A robot arm's two largest joints each have an open seam between the fixed link and the turning one. This part keeps dust and splashes out of it (IP54).

Heights count from the fixed link's end face, diameters from the joint's axis.
- Fixed side: a groove in that face, 2.5 mm deep, from 115 to 120 mm diameter. Right inside it the drive's flange, 115 mm across, stands 17 mm high on the face.
- Turning side: a machined bore of 121 mm. It starts 1 mm above the face, has a lead-in to 1.5 mm, and is true up to 6.5 mm.
- Motion: 180°/s either way, greased; no pressure difference.
- The joint runs warm, and the part must stay put without adhesive.
- The turning link is lowered over it blind.
- 2,000 a year.

The part must grip the fixed side and rub lightly on the turning one. Moulded NBR does both in one piece and tolerates grease.

The foot is 3.1 mm wide in a 2.5 mm groove, so it is squeezed by a fifth between both walls. Because it is held from both sides, warming makes it grip harder. Its lower corners are bevelled to start it into the groove.

A slim stem rises along the drive's flange to 5.5 mm, inside the true length of the bore. From its top a lip slopes outward and back down toward the seam. Splashes from outside therefore press the lip onto its track.

The free lip measures 121.5 mm across, 0.25 mm a side over the bore: enough to follow small runout with little drag. The lip's upper side slopes outward, so the bore's lead-in folds it inward as the link comes down; grease helps.

The model, in build123d:

```python
"""Seam ring 25."""

from types import SimpleNamespace as Sizes
from build123d import *

BAND_L = 4.5
EAR_T = 2
HUB_STOP = -4.5
HUB_SHOULDER = 4
READ_AT = 14
SEAL_ROOM, SEAL_L, SEAL_GROOVE = 3, 5.5, 2.5  # between a joint's flange and the skirt round it; length of the seal's track; both width and depth of the groove for the seal's foot
LARGE = dict(kind="large", coil=5, bearing=(25, 37, 7), bearing_no=6805, tube_bearing=(15, 21, 4), tube_bearing_no=6702, tube_bore=13, hexagon=22, tail=19,
             brake=54, rings=(20, 34, 42, 55), tracks=((1.28, 64), (1.5, 32)), readers_at=180, pilot=30, mount_t=8, flange_t=4, floor_t=6, dowel_l=12, keeper_l=12)


def joint_sizes(**given):
    """A joint's sizes, with the heights that follow from them."""
    s = Sizes(**given)
    s.sleeve, s.skirt = s.body + 4, s.od + 2 * SEAL_ROOM
    s.seal = (BAND_L if s.kind == "small" else 0) - s.mount_t
    s.face = s.out_z + s.flange_t
    s.hub_end = s.out_z + 1 - s.gear_l
    s.stack_top = s.hub_end - 1
    s.stack_end = s.stack_top - s.stack
    s.seat_end = s.hub_end + 4 - s.hub_l
    s.wall = s.stack_end - s.coil - 1
    s.back = s.wall - s.bearing[2] - 1.5
    s.brake_end = s.back - s.brake_l
    s.shaft_stop, s.shaft_end = s.brake_end - HUB_STOP, s.brake_end - HUB_SHOULDER + 0.3
    s.board, s.pillar_l = s.brake_end - READ_AT, s.brake_l + READ_AT - EAR_T
    s.tube, s.bore = (s.tube_bearing[0] - 0.02, s.tube_bore), s.tube_bearing[0] + 0.8
    s.roof = s.out_z + 1.5
    s.tube_top, s.tube_end = s.roof + s.tube_bearing[0], s.board - 1
    s.lead_r = s.stator / 2 - 3
    return s


SIZE_25 = joint_sizes(size=25, od=115, ft=9, pcd=102, n=12, m=4, screw_l=25, body=90, depth=27.5, out_z=21, out_d=76, out_pcd=57, out_n=12, out_m=4, out_l=16,
                      gear_l=55.5, gear_bore=29, shaft=35, hub=42, hub_pcd=35.5, hub_l=25, gear_nm=140, stator=85, air=63, rotor=51, stack=18, motor_nm=1.9, amps=12, gauge=18,
                      can=91, pillar_r=36, motor_lead=149, drive="Large", board_d=90, brake_l=18, brake_nm=2.4, rated=140, peak=190,
                      grams=(1448, 420, 200, 365, 150, 190, 32), **LARGE)


def turned(outside, inside=None):
    """A body of revolution about z. Its half section lies between two lines of (diameter, z), which run the same way."""
    inside = inside or [(0, outside[0][1]), (0, outside[-1][1])]
    with BuildPart() as body:
        with BuildSketch(Plane.XZ):
            Polygon(*[(d / 2, z) for d, z in outside + inside[::-1]], align=None)
        revolve(axis=Axis.Z)
    return body.part


def skirt_seal_profile(s):
    """The section's lower and upper side, both from the inside outward. Its foot is squeezed by a fifth between both walls of a groove, and so grips harder when warm. Its lip runs in the turning link's bore."""
    inner, outer, floor = s.od - 0.6, s.od + 2 * SEAL_GROOVE + 0.6, -SEAL_GROOVE
    foot = [(inner, floor + 0.8), (inner + 1.6, floor), (outer - 1.6, floor), (outer, floor + 0.8), (outer, floor + 1.1), (s.od + 2.2, floor + 1.8)]
    return ([*foot, (s.od + 2.4, SEAL_L - 1.3), (s.skirt - 0.8, 2.1), (s.skirt + 0.5, 2.5)],
            [(s.od - 0.3, SEAL_L), (s.skirt - 2.2, SEAL_L)])


result = turned(*skirt_seal_profile(SIZE_25))
```
